On our cargo drone a slanting brace props each landing skid. Design the joint between them. Put the origin on the skid's axis, X along the skid and Z up the brace; the two are square to each other. The skid is a 16 mm tube that passes right through, with a 3.4 mm cross hole along Y at the origin. The brace is a 14 mm tube with 1 mm walls. It ends at Z = 11.6 mm and has a 3.4 mm cross hole along X, 22 mm from that end.

A hard landing sends 225 N along the brace, and handling can pull as well as push. The brace leans 33° from upright. The skid's axis rides 18 mm above the ground, and the feet need at least 6 mm of travel before your part touches. It lives outdoors. We need 200 a year and have no tooling money for it.

Two crossing sockets at 200 a year, with no tool, suit sintered PA12. Both bores are 0.3 mm over their tubes and have lead-ins.

The skid sleeve is 36 mm long and 22 mm across. Its 11 mm radius leaves the feet 7 mm of travel. The brace socket is 32 mm deep and 19 mm across. Its floor lies 3.4 mm from the skid's bore and takes the push: 225 N on the tube's 41 mm² end is 5.5 MPa.

A pull goes through an M3 cross bolt. Bosses 9 mm across and 24 mm long give that bolt about 4.8 mm of nylon on each side of the brace, so 225 N / (9.7 × 3) is 7.7 MPa. A like boss along Y pins the skid, so the joint can neither slide nor turn on it.

The part in CadQuery (millimetres):

```python
"""Brace tee."""

import math
import cadquery as cq

ARM_Z = 312
M3_CLEAR = 3.4
SOCKET_PLAY = 0.3  # a tube or pin in a sintered socket
SKID_D = 16
FOOT_D = 28
FOOT_DROP = 4
SKID_Z = FOOT_D / 2 + FOOT_DROP
BRACE_D, BRACE_LEAN, BRACE_L, BRACE_END = 14, 33, 317, 22
BRACE_SPAN = (ARM_Z - SKID_Z) / math.cos(math.radians(BRACE_LEAN))
BRACE_START = BRACE_SPAN - BRACE_END - BRACE_L
SOCKET_DEPTH, SOCKET_WALL, CROSS_BOLT_AT, CROSS_BOSS, TEE_L = 32, 3, 22, 24, 36  # depth and cross bolts of the sockets


def cross_rod(plane, z, d):
    """A round bar as long as a cross boss, centred on the Z axis at height z."""
    return cq.Workplane(plane, origin=(0, 0, z)).circle(d / 2).extrude(CROSS_BOSS / 2, both=True)


def socket_bore(d, floor, mouth):
    """The bore of a tube socket along Z, with a lead-in at its mouth."""
    r = (d + SOCKET_PLAY) / 2
    r_mouth = d / 2 + 0.8
    return (
        cq.Workplane("XZ")
        .polyline([(0, floor), (r, floor), (r, mouth - (r_mouth - r)), (r_mouth, mouth), (0, mouth)])
        .close()
        .revolve(360, (0, 0), (0, 1))
    )


def sleeve_bore(d, x0, x1):
    """The bore of a sintered sleeve along X, with a lead-in at each end."""
    r = (d + SOCKET_PLAY) / 2
    return (
        cq.Workplane("XZ")
        .polyline([(x0, 0), (x0, r + 0.6), (x0 + 0.6, r), (x1 - 0.6, r), (x1, r + 0.6), (x1, 0)])
        .close()
        .revolve(360, (0, 0), (1, 0))
    )


d = BRACE_D
floor = BRACE_START
bolt, mouth = floor + CROSS_BOLT_AT, floor + SOCKET_DEPTH

result = (
    cq.Workplane("YZ")
    .circle(SKID_D / 2 + SOCKET_WALL)
    .extrude(TEE_L / 2, both=True)
    .union(cq.Workplane("XY").circle((d + 2 * SOCKET_WALL - 1) / 2).extrude(mouth))
    .union(cross_rod("YZ", bolt, 9))
    .union(cross_rod("XZ", 0, 9))
    .cut(socket_bore(d, floor, mouth))
    .cut(sleeve_bore(SKID_D, -TEE_L / 2, TEE_L / 2))
    .cut(cross_rod("YZ", bolt, M3_CLEAR))
    .cut(cross_rod("XZ", 0, M3_CLEAR))
)
```
